Behind a glue spraying area, five 80 mm axial fans (76 mm bore, M4 on a 71.5 mm square) must draw mist into a closed space. Dimensions run from the machine's centreline (x, to the right), the cabinet's front (y) and the table top (z). Side boxes bound the area at x = -455 and 405 and are 255 high; the new part closes the space between them up to that height, back to a rear wall at y = 610. M5 screws hold it at x = -269.5, -106.5, 56.5 and 219.5: into the table at y = 438, and through the rear wall at z = 220. With its valve forward, the spray head reaches back to y = 358 at z = 217 and to y = 343 at z = 255, the lower end of its upright guide passes over the new part at z = 260, as far back as y = 397, shaft couplings turn above z = 269, and a motor cable needs a 20 mm grommet hole at (375.5, 525) in the top. Yearly need: 60.

Wall and top cover can be one piece, so no joint between them lies in the mist. A 2 mm DC01 sheet is laser cut, given four bends and powder coated. It is 859 long, which leaves 0.5 mm at each side box.

The wall rises at y = 420. Above z = 169 it leans forward to a corner at y = 352, which the bend's 4 mm outer radius rounds back to y = 356, 13 mm behind the head, and turns into a flat top at z = 255, 5 mm under the head's guide and 14 mm under the couplings. A 50 mm lip turns down at the rear wall and carries four holes for M5 clinch nuts. A 30 mm foot takes the table screws in 6 mm holes.

The fans sit 163 apart with their centres at z = 123. Their frames end at z = 163, 6 mm below the bend, so each bears on flat sheet. Between the 76 mm bores 87 mm of metal remains. The folds stiffen the long sheet without added ribs.

The model, in FreeCAD:

```python
"""Fan wall. x and y run as in the brief; z runs from the floor, with the table top at 780."""

import math
import FreeCAD as App
import Part
from FreeCAD import Vector

CLEAR = {3: 3.4, 4: 4.5, 5: 5.5, 6: 6.6, 8: 9}
CLINCH = {3: (4.2, 6.3, 1.5), 4: (5.4, 7.9, 2), 5: (6.4, 8.7, 2)}  # self-clinching nuts: hole, body and its height
BOX_T = 2
EDGE_BREAK = 0.2  # brushed onto the cut edges that hands meet, where a piece is too large for the tumbler
TABLE_Z = 780
GROMMETS = {"Grommet 12": (12, 8), "Grommet 20": (20, 15), "Grommet 30": (30, 24), "Grommet 50": (50, 42)}  # hole and bore
WORK_X, WORK_W, DECK_Z = -25, 860, 1035
REAR_Y = 610
FAN_WALL_Y, FAN_KNEE_Z, FAN_BROW_Y, FAN_WALL_GAP = 420, 949, 352, 0.5
FAN_COUNT, FAN_PITCH, FAN_Z, FAN_HOLES, FAN_BORE = 5, 163, 903, 71.5, 76  # 80 mm fan
WALL_FOOT = 30
DECK_LIP = 50
DECK_SCREW_Z = 1000
X_LENGTH = 875
AXIS_IN = 30
POCKET_W = 30
SHAFT_BEARING_WIDTH = 5
BEARING_LIP = 1
BEARING_FACE = POCKET_W / 2 + BEARING_LIP + SHAFT_BEARING_WIDTH
Y_GAUGE = X_LENGTH + 2 * AXIS_IN
Y_RIGHT = WORK_X + Y_GAUGE / 2
Y_SERVO_LENGTH = 100
SOCKET_IN = 12
RIGHT = Vector(1, 0, 0)
BACK = Vector(0, 1, 0)
FRONT = Vector(0, -1, 0)
ABOVE = Vector(0, 0, 1)
BELOW = Vector(0, 0, -1)


def both(value, middle=0):
    return middle - value, middle + value


def grid(xs, ys, zs):
    """All points that these coordinates give; each is one number or several."""
    xs, ys, zs = [v if isinstance(v, (tuple, list)) else [v] for v in (xs, ys, zs)]
    return [Vector(x, y, z) for x in xs for y in ys for z in zs]


def row(count, pitch, middle=0):
    return [middle + (k - (count - 1) / 2) * pitch for k in range(count)]


def drilled(sheet, points, face, d, depth):
    """Holes from points on a face that looks along face."""
    return sheet.cut([Part.makeCylinder(d / 2, depth, p, face * -1) for p in points])


def clinch_holes(sheet, points, face, m, depth):
    return drilled(sheet, points, face, CLINCH[m][0], depth)


def rounded(corners):
    """A face from corners, each a point and its radius; radius 0 leaves the corner sharp."""
    bends = []
    for k, (p, r) in enumerate(corners):
        if r:
            u = (corners[k - 1][0] - p).normalize()
            v = (corners[(k + 1) % len(corners)][0] - p).normalize()
            half = u.getAngle(v) / 2
            reach = r / math.tan(half)
            middle = p + (u + v).normalize() * (r / math.sin(half) - r)
            bends.append((p + u * reach, middle, p + v * reach))
        else:
            bends.append((p, None, p))
    edges = []
    for (start, middle, end), following in zip(bends, bends[1:] + bends[:1]):
        if middle is not None:
            edges.append(Part.Arc(start, middle, end).toShape())
        edges.append(Part.LineSegment(end, following[0]).toShape())
    return Part.Face(Part.Wire(edges))


def bent(x, points, t):
    """The section of a folded sheet: one face runs through points, the metal lies to its left, and inside radii are t."""
    points = [Vector(x, y, z) for y, z in points]
    ways = [(b - a).normalize() for a, b in zip(points, points[1:])]
    lefts = [RIGHT.cross(w) for w in ways]
    others = [p + (a + b) * (t / (1 + a.dot(b))) for p, a, b in zip(points, lefts[:1] + lefts, lefts + lefts[-1:])]
    radii = [(2 * t, t) if a.cross(b).x > 0 else (t, 2 * t) for a, b in zip(ways, ways[1:])]
    radii = [(0, 0)] + radii + [(0, 0)]
    near = [(p, r[0]) for p, r in zip(points, radii)]
    far = [(q, r[1]) for q, r in zip(others, radii)]
    return rounded(near + far[::-1])


def break_edges(sheet, t, size):
    """Breaks the outline of the sheet on both sides, but for round holes."""
    rims = []
    for edge in sheet.Edges:
        c = edge.CenterOfMass
        side = abs(abs(c.x - WORK_X) - WALL_HALF) < 0.01
        lip_end = abs(c.z - (DECK_Z - DECK_LIP)) < 0.01
        foot_end = abs(c.y - (FAN_WALL_Y + WALL_FOOT)) < 0.01
        if edge.Length > 4 * t and (side or lip_end or foot_end):
            rims.append(edge)
    return sheet.makeChamfer(size, rims)


WALL_HALF = WORK_W / 2 - FAN_WALL_GAP
WALL_SCREW_X = row(4, FAN_PITCH, WORK_X)
FANS = grid(row(FAN_COUNT, FAN_PITCH, WORK_X), FAN_WALL_Y, FAN_Z)
FAN_SCREWS = [p for f in FANS for p in grid(both(FAN_HOLES / 2, f.x), f.y, both(FAN_HOLES / 2, f.z))]
Y_MOTOR_HOLE = Vector(Y_RIGHT + BEARING_FACE - Y_SERVO_LENGTH + SOCKET_IN, 525, DECK_Z)

section = [(REAR_Y, DECK_Z - DECK_LIP), (REAR_Y, DECK_Z), (FAN_BROW_Y, DECK_Z), (FAN_WALL_Y, FAN_KNEE_Z), (FAN_WALL_Y, TABLE_Z), (FAN_WALL_Y + WALL_FOOT, TABLE_Z)]
wall = bent(WORK_X - WALL_HALF, section, BOX_T).extrude(RIGHT * (2 * WALL_HALF))
wall = drilled(wall, FANS, FRONT, FAN_BORE, BOX_T)
wall = drilled(wall, FAN_SCREWS, FRONT, CLEAR[4], BOX_T)
wall = drilled(wall, [Y_MOTOR_HOLE], ABOVE, GROMMETS["Grommet 20"][0], BOX_T)
wall = drilled(wall, grid(WALL_SCREW_X, FAN_WALL_Y + WALL_FOOT - 12, TABLE_Z), BELOW, CLEAR[5] + 0.5, BOX_T)
wall = clinch_holes(wall, grid(WALL_SCREW_X, REAR_Y, DECK_SCREW_Z), BACK, 5, BOX_T)
wall = break_edges(wall, BOX_T, EDGE_BREAK)

result = wall
Part.show(result)
```
